Four parallel guides carry the tool carriage of a pipe repair robot. Lengths count from a guide's left end face.

- Each end stands in a 40 mm socket, 5 mm deep, in a yoke plate. The yokes' inner faces are 920 mm apart. An M10 screw comes through each yoke and reaches 20 mm into the guide.
- Polymer-lined bearings of 40 mm bore slide on it.
- The carriage weighs about 120 kg with its load, shared by the four guides.
- On two of the four, stop collars are held by 8 mm cross pins at 50 and 696 mm; the drive can run into them with 4 kN.
- Flooded with sea water on every dive.
- All four must interchange. 16 a year.

Bare metal has to slide in polymer bearings after every soaking, so the rail is 316 bar, bought ground to 39.95 mm. What remains is to saw it to 930 mm, which fills both sockets, chamfer the ends by 1 mm, tap them M10, and drill and ream two holes.

Stiffness is ample. A quarter of 120 kg is 294 N; at mid-span of a simply supported 920 mm length it bends the bar by 0.2 mm. The screwed sockets reduce that further.

The pin holes are reamed to 8.03 mm, tolerance E7, which is 8.025 to 8.040 mm. A standard 8 m6 pin measures 8.006 to 8.015 mm, so it slips in with 0.010 to 0.034 mm of room. In a press-fit hole of 7.98 mm it is 0.026 to 0.035 mm oversize along 40 mm of steel. The hole's wall yields, yet still grips with some 200 MPa. At a friction of 0.15 the pin then needs 30 kN, or 600 MPa on its section, and is crushed before it is in. Even 8 mm H7 can leave 0.015 mm of interference, so not every pin slips into it. Retaining compound, used with its activator on stainless steel, keeps the pin in place; the drive's 4 kN loads the pin only in shear, with 40 MPa on its two sections. The holes lie level when the rail is mounted. The weight bends the rail up and down, so a level hole lies where the bending stress is lowest. Every rail gets both holes, though only two carry collars, so one spare fits all four places.

The model, in OpenSCAD:

```openscad
// Rail.

$fn = 96;

KEEL_LEG_X = 482;
YOKE_T = 20;
SHIM_T = 2;
YOKE_OUT = KEEL_LEG_X - SHIM_T;
YOKE_X = YOKE_OUT - YOKE_T;
RAIL_D = 40;
RAIL_SUNK = 5;
TRAVEL = 500;
SLIDER = [52, 104, 74, 64];
SLIDER_FLANGE = 8;
BUFFER = [55, 25];
CARRIAGE_X = -120;
CARRIAGE_T = 20;
PITCH = 1.5;  // M10
TAP_DRILL = 8.5;
DOWEL_D = 8;
DOWEL_SLIP = 8.03;  // reamed E7, so that an 8 m6 pin slips in
PLAY = 0.05;
eps = 0.01;

BUFFER_XS = [
    CARRIAGE_X - CARRIAGE_T - SLIDER_FLANGE - TRAVEL / 2,
    CARRIAGE_X - CARRIAGE_T + SLIDER[1] + TRAVEL / 2
];
BUFFER_PIN_Z = BUFFER[1] - DOWEL_D;
BUFFER_PIN_XS = [BUFFER_XS[0] - BUFFER_PIN_Z, BUFFER_XS[1] + BUFFER_PIN_Z];

end = YOKE_X + RAIL_SUNK;

module drilled(d, depth) {
    translate([0, 0, -depth])
        cylinder(d = d, h = depth + eps);
}

// A thread, and its pilot hole, which goes three pitches further.
module tapped(d, depth) {
    drilled(d, depth);
    drilled(TAP_DRILL, depth + 3 * PITCH);
}

module bush(d, length, chamfered) {
    r = d / 2;
    rotate_extrude()
        polygon([
            [0, 0],
            [r - chamfered, 0],
            [r, chamfered],
            [r, length - chamfered],
            [r - chamfered, length],
            [0, length]
        ]);
}

// A pin that slips into an H7 bore of d, tapped at both ends.
module pin(d, length, thread, chamfered = 1) {
    difference() {
        bush(d - PLAY, length, chamfered);
        translate([0, 0, length])
            tapped(thread, 2 * thread + 2);
        mirror([0, 0, 1])
            tapped(thread, 2 * thread + 2);
    }
}

difference() {
    pin(RAIL_D, 2 * end, 10);
    for (x = BUFFER_PIN_XS)
        translate([RAIL_D / 2, 0, end + x])
            rotate([0, 90, 0])
                drilled(DOWEL_SLIP, RAIL_D);  // level, where they weaken it least
}
```
